- Job: carries a glass slide and four upright clamp screws in a small bench flow cell. 200 a year.
- Datum: the cell's axis, at the top face of the glass.
- Glass: 75 x 25 x 1.2 mm, from x = -30.5 to 44.5, centred on y = 0. Slides 26 mm wide should fit too. It must come out while the clamped plate above is raised by only 2 mm.
- Screws: M3 x 16, 90 degree countersunk, head 5.5 mm, at x = ±15, y = ±15.5, pointing up. Their tips must reach 11 mm above the glass.
- A sensor strip slides off the glass towards -y and ends at y = -31.5. Its last 7 mm must overhang.
- The clamped plate's ears pass 0.8 mm above the glass's top level, out to y = ±15.
- The glass must be visible from below over a 16 mm circle on the axis.
- Load: 40 N up on each screw, returned through the glass's long edges.
- Salty spills; stands flat on a bench; at most 90 mm long.

The glass has to lie level, slide out endways and show its underside, so the base is a plate with a pocket open at one end and a window through it. It is milled from 3 mm 6061 sheet, which cuts quickly, and anodised against salt.

The pocket is 1.2 mm deep, so the glass ends flush and the strip meets no step. At 26.3 mm wide it takes both slide widths. Reliefs in the two closed corners make room for the glass's corners, which a round cutter would otherwise foul. The 40 x 20 mm window leaves 2.5 mm ledges under the long edges, where the load arrives, and 1.85 mm on one side if the slide sits fully across.

The countersinks are 1.65 mm deep and sink the heads flush. The heads carry the pull; the remaining 1.35 mm of thread only keeps the screws seated. Their tips stand 13 mm above the glass. The base is 46 mm wide, so the strip overhangs by 8.5 mm.

The model, in CadQuery:

```python
"""Base. The origin is the middle of the underside; the brief's datum lies at x = -4.5, y = 0, z = 3."""

import math

import cadquery as cq

SLIDE_L = 75
SLIDE_T = 1.2  # the thickest grade, as it spans the window while a seal in the clamped plate presses on it
BASE_L, BASE_W, BASE_T, BASE_R, BASE_EDGE = 80, 46, 3, 2, 0.2
POCKET_L, POCKET_W, RELIEF_D, MOUTH_R = 75.5, 26.3, 2.5, 1  # for ISO 8037 slides, open at the right end
POCKET_DEPTH = SLIDE_T  # no slide stands proud, so the strip glides on over its edge
WINDOW_L, WINDOW_W, WINDOW_R = 40, 20, 2
STUD_DX, STUD_DY = 30, 31
STUD_D = 3
SINK_D = 6.3
PLATE_L = 61
POCKET_X = BASE_L / 2 - POCKET_L
SLIDE_X = (BASE_L - SLIDE_L) / 2
CELL_X = SLIDE_X - (SLIDE_L - PLATE_L) / 2
SLIDE_Z = BASE_T - POCKET_DEPTH
STUDS = [(CELL_X + i * STUD_DX / 2, j * STUD_DY / 2) for i, j in [(-1, -1), (1, -1), (1, 1), (-1, 1)]]

base = (
    cq.Workplane("XY")
    .rect(BASE_L, BASE_W)
    .extrude(BASE_T)
    .edges("|Z")
    .fillet(BASE_R)
    .faces("|Z")
    .edges()
    .chamfer(BASE_EDGE)
)

# pocket, with its mouth rounded outwards
mouth_x, mouth_y = BASE_L / 2, POCKET_W / 2 + MOUTH_R
arc_x = mouth_x - MOUTH_R * (1 - math.sqrt(0.5))
arc_y = mouth_y - MOUTH_R * math.sqrt(0.5)
pocket = (
    cq.Workplane("XY", origin=(0, 0, SLIDE_Z))
    .moveTo(POCKET_X, -POCKET_W / 2)
    .lineTo(mouth_x - MOUTH_R, -POCKET_W / 2)
    .threePointArc((arc_x, -arc_y), (mouth_x, -mouth_y))
    .lineTo(mouth_x + MOUTH_R, -mouth_y)
    .lineTo(mouth_x + MOUTH_R, mouth_y)
    .lineTo(mouth_x, mouth_y)
    .threePointArc((arc_x, arc_y), (mouth_x - MOUTH_R, POCKET_W / 2))
    .lineTo(POCKET_X, POCKET_W / 2)
    .close()
    .extrude(POCKET_DEPTH)
)
for side in (-1, 1):
    relief = (
        cq.Workplane("XY", origin=(POCKET_X + RELIEF_D, side * (POCKET_W / 2 - RELIEF_D), SLIDE_Z))
        .slot2D(2 * math.hypot(RELIEF_D, RELIEF_D) + RELIEF_D, RELIEF_D, -45 * side)
        .extrude(POCKET_DEPTH)
    )
    pocket = pocket.union(relief)

window = (
    cq.Workplane("XY", origin=(CELL_X, 0, 0))
    .rect(WINDOW_L, WINDOW_W)
    .extrude(BASE_T)
    .edges("|Z")
    .fillet(WINDOW_R)
)

result = (
    base.cut(pocket)
    .cut(window)
    .faces("<Z")
    .workplane(origin=(0, 0, 0))
    .pushPoints(STUDS)
    .cskHole(STUD_D, SINK_D, 90)
)
```
